Job: carry the breakers, contactors, supply and PLC in the front of a robot cell's cabinet. Datum: cabinet floor, mid-plane, and the plate's front face; x to the rear.

- Three mounting rails, 380 long, on the front: M5 screws at y ±178, heights 157, 317 and 487. Once the plate is fitted, its back is reached only through the cabinet's side openings, from where the lugs' screws go in.
- Floor threads M8 at x 38, y ±140.
- Four welded lugs touch the front face, with M6 threads at y ±210, heights 277 and 547. They may be 1 mm out of place.
- Two cable ways to the controller behind, each for a grommet in a 64 hole: y −50, height 397; y 40, height 227.
- Room: 460 wide between floor rails, 770 high, 67 deep at the floor.
- About 4 kg of devices; 50 N from a screwdriver.
- The plate must conduct to earth: a wire goes to an M5 stud, welded to its front at y 140, height 72. Lugs and floor are painted.
- 20 a year.

One bent sheet can be both wall and foot. I take 3 mm galvanised DX51D, laser-cut and bent: bare zinc needs no paint and lets the rails' screws make earth contact. The earth stud is a piece of its own, welded on afterwards, so the model leaves it out.

The plate is 450 wide and 580 high, which leaves 5 mm at each floor rail and 33 mm above the upper lugs' screws. A 56 mm foot turns to the rear and has 9 mm holes for the floor screws. A 30 mm flange along the top stiffens the free edge. With the four lugs, I estimate 0.3 mm of give under 50 N, still to be tested.

The lug holes are 8 mm for M6, so the frame may be 1 mm out; washers cover the play. Six 6.4 mm holes take M5 clinch nuts, so that nobody has to reach round and hold a nut behind the plate. The two 64 mm cable ways lie between the rails. Both bends have a 4 mm inside radius.

The model, in CadQuery:

```python
"""Electrical plate. Flanged at the top, and screwed to the base and to four lugs on the front posts: 50 N on a terminal bends it 0.3 mm, and with its devices it rings at about 40 Hz."""

import cadquery as cq

CLEAR = {2.5: 2.9, 3: 3.4, 4: 4.5, 5: 5.5, 6: 6.6, 8: 9, 10: 11, 12: 13.5}
BASE_TOP = 123
DECK_BEND = 4
GROMMET_HOLE = 64
PLATE = (450, 580, 3)
PLATE_FOOT = 56
PLATE_SCREWS = (-140, 140)
RAIL_ROWS = (610, 440, 280)
RAIL_FIXINGS = (-178, 178)
PLATE_WAYS = ((-50, 520), (40, 350))
CLINCH_HOLE = 6.4
PLATE_LIP = 30
PLATE_LUGS = (420, 270, (0, 535))
PLATE_LUG_SCREW = (6, 12)


def corners(length, width, middle=(0, 0)):
    return [(middle[0] + i * length / 2, middle[1] + k * width / 2) for i in (-1, 1) for k in (-1, 1)]


def rail_screw_spots():
    return [(y, z - BASE_TOP) for z in RAIL_ROWS for y in RAIL_FIXINGS]


width, height, sheet = PLATE
plate = (
    cq.Workplane("XZ")
    .polyline([
        (PLATE_LIP, height),
        (0, height),
        (0, 0),
        (PLATE_FOOT, 0),
        (PLATE_FOOT, sheet),
        (sheet, sheet),
        (sheet, height - sheet),
        (PLATE_LIP, height - sheet),
    ])
    .close()
    .extrude(width / 2, both=True)
)
plate = plate.edges("|Y").filter(lambda e: abs(e.Center().x - sheet) < 0.01).fillet(DECK_BEND)
plate = plate.edges("|Y").filter(lambda e: abs(e.Center().x) < 0.01).fillet(DECK_BEND + sheet)
plate = (
    plate.copyWorkplane(cq.Workplane("YZ"))
    .pushPoints(rail_screw_spots())
    .circle(CLINCH_HOLE / 2)
    .cutBlind(sheet)
)
plate = (
    plate.copyWorkplane(cq.Workplane("YZ"))
    .pushPoints([(y, z - BASE_TOP) for y, z in PLATE_WAYS])
    .circle(GROMMET_HOLE / 2)
    .cutBlind(sheet)
)
plate = (
    plate.copyWorkplane(cq.Workplane("YZ"))
    .pushPoints([(y, z - BASE_TOP) for y, z in corners(*PLATE_LUGS)])
    .circle((PLATE_LUG_SCREW[0] + 2) / 2)
    .cutBlind(sheet)
)
plate = (
    plate.copyWorkplane(cq.Workplane("XY"))
    .pushPoints([(PLATE_FOOT - 18, y) for y in PLATE_SCREWS])
    .circle(CLEAR[8] / 2)
    .cutBlind(sheet)
)

result = plate
```
